A slider's table moves at 500 mm/s under a stainless sealing band, 25 x 0.1 mm, that lies at 38 mm above the base and must be lifted over the table with about 1 N of contact force. The guide that does this sits in the table's channel, 29 mm wide and 64 mm long with its floor at 42.8, stepped down to 40.6 over the last 12 mm at each end. A holder on each end of the table keeps the band down with a round lip, 17.4 mm beyond the table and with its underside at 38.4. A plate above has its underside at 46.8, and its side legs reach down to 44.8 from 13.45 mm off the centre line outward; the place is dry and dusty, and 10,000 guides are needed a year.

The band slides over this piece on every stroke without oil, so it is moulded in acetal.

Its top is an arch of 120 mm radius, which bends the band to only 193,000 x 0.1 / 240 = 80 MPa. The crown is at 45.8 mm, so the band on it clears the plate by 0.9 mm.

The guide is 28.2 mm wide in the 29 mm channel. A foot at each end drops into the channel's step with 0.15 mm of play and carries the guide along with the table, so it needs no screw. The feet end 1 mm above the steps' floor, so the guide rests on the channel's floor and doesn't rock.

Low cheeks leave a track of 25.8 mm and keep the band's edges off the aluminium. They stop at 44.6 mm, under the plate's legs. The arch's ends are rounded where the band runs on.

CAD program (FreeCAD, mm):

```python
"""Band guide. Lies in the table's channel, its feet in the two steps. Its arch is the one that the band takes by itself between the holders' lips."""

import math

import FreeCAD as App
import Part
from FreeCAD import Vector

TABLE_L = 64
CHANNEL_Z = 42.8
STEP = (12, 40.6, 2)  # length, floor and corner radius of the step in each end of the channel
BAND_W = 25
BAND_Z = 38
BAND_LIFT = 7.8  # at the guide's crown
BAND_R = (60, 120)  # under the holders' lips, 160 MPa, and over the guide
GUIDE = (28.2, 56)  # the arched shoe under the band
GUIDE_Z = (41.6, 44.6)  # its feet, and the top of the cheeks that keep the band's edges off the table
GUIDE_TRACK = BAND_W + 0.8


def outline(corners, x):
    """The line through corners (y, z), in the plane at x."""
    return Part.makePolygon([Vector(x, y, z) for y, z in corners])


def both_sides(half):
    return [*half, *((-y, z) for y, z in reversed(half))]


def round_ends(solid, z, radius):
    """Fillets the edges across the two ends at height z."""
    edges = [e for e in solid.Edges if abs(e.CenterOfMass.y) > end - 0.1 and abs(e.CenterOfMass.z - z) < 0.1]
    return solid.makeFillet(radius, edges)


end, plateau, crown = GUIDE[1] / 2, TABLE_L / 2 - STEP[0] + 0.15, BAND_Z + BAND_LIFT
underside = [(end, GUIDE_Z[0]), (plateau, GUIDE_Z[0]), (plateau, CHANNEL_Z)]
arch_end = crown - BAND_R[1] + math.sqrt(BAND_R[1] ** 2 - end**2)

x = -GUIDE_TRACK / 2
arch = Part.Arc(Vector(x, -end, arch_end), Vector(x, 0, crown), Vector(x, end, arch_end))
profile = Part.Wire([*outline(both_sides([(end, arch_end), *underside]), x).Edges, arch.toShape()])
guide = Part.Face(profile).extrude(Vector(GUIDE_TRACK, 0, 0))
guide = round_ends(guide, arch_end, 0.4)

cheeks = []
for x in (GUIDE_TRACK / 2, -GUIDE[0] / 2):  # the cheeks
    corners = both_sides([(end, GUIDE_Z[1]), *underside])
    cheek = Part.Face(outline([*corners, corners[0]], x)).extrude(Vector((GUIDE[0] - GUIDE_TRACK) / 2, 0, 0))
    cheeks.append(round_ends(cheek, GUIDE_Z[1], 1))

result = guide.multiFuse(cheeks).removeSplitter()
Part.show(result)
```
